A ball bearing, 47 mm outside and 20 mm bore, is the fixed bearing of a servo motor, and its outer ring has to be held in the shield against 150 N along the shaft. The bearing's face stands 0.2 mm proud of the hub round it. A permanent-magnet brake, 65 mm across with a 38 mm bore, sits directly behind and is drawn toward the hub by four M4 screws on radius 27, at 70° and every quarter turn on. A 4 mm dowel stands at 110° on the same radius, and lugs bored to 65.04 mm surround the place. The shaft is 25 mm thick there. The brake's magnetic flux should stay out of the bearing. We need 20,000 a year.

A flat ring between hub and brake does the job, held by the screws that are there already. I stamp it from 304 strip: austenitic stainless hardly conducts flux, whereas plain steel would lead the brake's field into the bearing.

The outside is 64.8 mm, so the lugs centre it with 0.12 mm all round. The bore is 41 mm. That laps the bearing's outer ring by 3 mm and stays well clear of the shaft.

The ring is 2 mm thick. As the screws draw the brake down, it meets the bearing 0.2 mm before the hub, so the outer ring is clamped and not just covered.

Four 4.5 mm holes pass the screws with at least 3 mm of strip to the edge, and a 4.2 mm hole clears the dowel. Tumbling takes off the burrs, which could otherwise tilt the brake.

The model, in CadQuery:

```python
"""Bearing retainer."""

import math
import cadquery as cq

CLEAR = {2.5: 2.7, 3: 3.4, 4: 4.5, 5: 5.5, 6: 6.6}
HUB_SCREW_R = 27
HUB_SCREW_ANGLE = 70
DOWEL_D = 4
DOWEL_PLAY = 0.1
BRAKE_DOWEL_ANGLE = 110
RETAINER_D, RETAINER_BORE, RETAINER_T = 64.8, 41, 2


def polar(r, angle):
    return r * math.cos(math.radians(angle)), r * math.sin(math.radians(angle))


def four(x, y):
    return [(x, y), (-y, x), (-x, -y), (y, -x)]


HUB_SCREWS = four(*polar(HUB_SCREW_R, HUB_SCREW_ANGLE))
BRAKE_DOWEL = polar(HUB_SCREW_R, BRAKE_DOWEL_ANGLE)


retainer = (
    cq.Workplane("XY")
    .circle(RETAINER_D / 2)
    .circle(RETAINER_BORE / 2)
    .extrude(RETAINER_T)
)
retainer = retainer.cut(
    cq.Workplane("XY").pushPoints(HUB_SCREWS).circle(CLEAR[4] / 2).extrude(RETAINER_T)
)
retainer = retainer.cut(
    cq.Workplane("XY")
    .pushPoints([BRAKE_DOWEL])
    .circle(DOWEL_D / 2 + DOWEL_PLAY)
    .extrude(RETAINER_T)
)

result = retainer
```
